A wire feeder of about 7 kg rides on a robot's elbow, and you join the two. Take the rear pair of screw holes in the elbow's pad as datum, midway between the pad's sides.

The pad is 84 mm wide, with milled sides that run from 7.5 mm below the screws to 9 above. Each side has M6 threads at 0 and 64 mm forward. The feeder has four M5 foot screws, which come from above, at 75 mm behind and 125 ahead of the datum, 56 mm either side. Its insulating spacers, 16 mm across, must stand 14 mm above the screws' line. The feet overhang the pad, so nobody can hold a nut under them.

Elbow moves and emergency stops bring up to 3 g. The surroundings are dry, with spatter. 300 robots a year carry one each.

Screws in the pad's sides and feet on top ask for a channel: 3 mm S235, laser cut and bent twice. The legs' holes are drilled after bending, so that they line up with the pad.

The legs stand 84.2 mm apart, 0.1 a side over the pad, and reach 7 mm below the screws, just inside the milled strip. The top is 14 mm above the screws' line, which leaves 2 mm of air over the pad.

The legs are 158 mm long and the top is 230. Each end of it widens to 132 mm to put metal under the feet. The feet stand 21 mm past the legs: at 3 g two feet bring 103 N, so 103 × 21 / 117 mm³ = 18 MPa.

Clinch nuts M5 sit under the sheet, so the foot screws need no second hand. Powder coating protects it. A coat is 0.06 to 0.1 mm thick and would fill the 0.1 mm a side over the pad, so the legs' inner faces are masked, and the nuts' threads too.

The part in CadQuery (millimetres):

```python
"""Feeder carrier. x points forward and z up; the brief's datum lies at x = -8, y = 0, z = 67."""

import cadquery as cq

STRADDLE = 0.1  # a side, where sheet straddles two milled faces
CLEARANCE = {3: 3.4, 4: 4.5, 5: 5.5, 6: 6.6, 8: 9, 10: 11, 12: 14}
CLINCH = {3: (4.2, 6.3, 1.5), 4: (5.4, 7.9, 2), 5: (6.4, 8.7, 2)}  # self-clinching nuts: hole, body, height

PAD_W = 42
PAD_SPOTS = [(-8, 67), (56, 67)]
CARRIER_T = 3
CARRIER_X = (-98, 132)
CARRIER_LEGS = (-62, 96)
CARRIER_Z = (60, 81)
FEET = [(x, y) for x in (-83, 117) for y in (56, -56)]

w, (low, top) = PAD_W + STRADDLE + CARRIER_T, CARRIER_Z
legs_length = CARRIER_LEGS[1] - CARRIER_LEGS[0]

# The bent channel: outside radius two thicknesses, inside radius one
channel = (
    cq.Workplane("XY", origin=(CARRIER_LEGS[0], 0, low))
    .box(legs_length, 2 * w, top - low, centered=(False, True, False))
    .edges("|X and >Z")
    .fillet(2 * CARRIER_T)
)
inside = (
    cq.Workplane("XY", origin=(CARRIER_LEGS[0], 0, low))
    .box(legs_length, 2 * (w - CARRIER_T), top - low - CARRIER_T, centered=(False, True, False))
    .edges("|X and >Z")
    .fillet(CARRIER_T)
)

# The flat top and its two crosspieces
plate = cq.Workplane("XY", origin=(sum(CARRIER_X) / 2, 0, top - CARRIER_T)).box(
    CARRIER_X[1] - CARRIER_X[0], 2 * (w - 2 * CARRIER_T), CARRIER_T, centered=(True, True, False)
)
crosspieces = (
    cq.Workplane("XY", origin=(0, 0, top - CARRIER_T))
    .pushPoints([(x, 0) for x, y in FEET[::2]])
    .box(30, 2 * FEET[0][1] + 20, CARRIER_T, centered=(True, True, False))
    .edges("|Z")
    .fillet(5)
)

# Holes for self-clinching nuts in the feet, and for the pads' screws through both legs
nut_holes = (
    cq.Workplane("XY", origin=(0, 0, top))
    .pushPoints(FEET)
    .circle(CLINCH[5][0] / 2)
    .extrude(-CARRIER_T)
)
pad_holes = (
    cq.Workplane("XZ")
    .pushPoints(PAD_SPOTS)
    .circle(CLEARANCE[6] / 2)
    .extrude(w, both=True)
)

carrier = channel.cut(inside).union(plate).union(crosspieces).cut(nut_holes).cut(pad_holes)

result = carrier
```
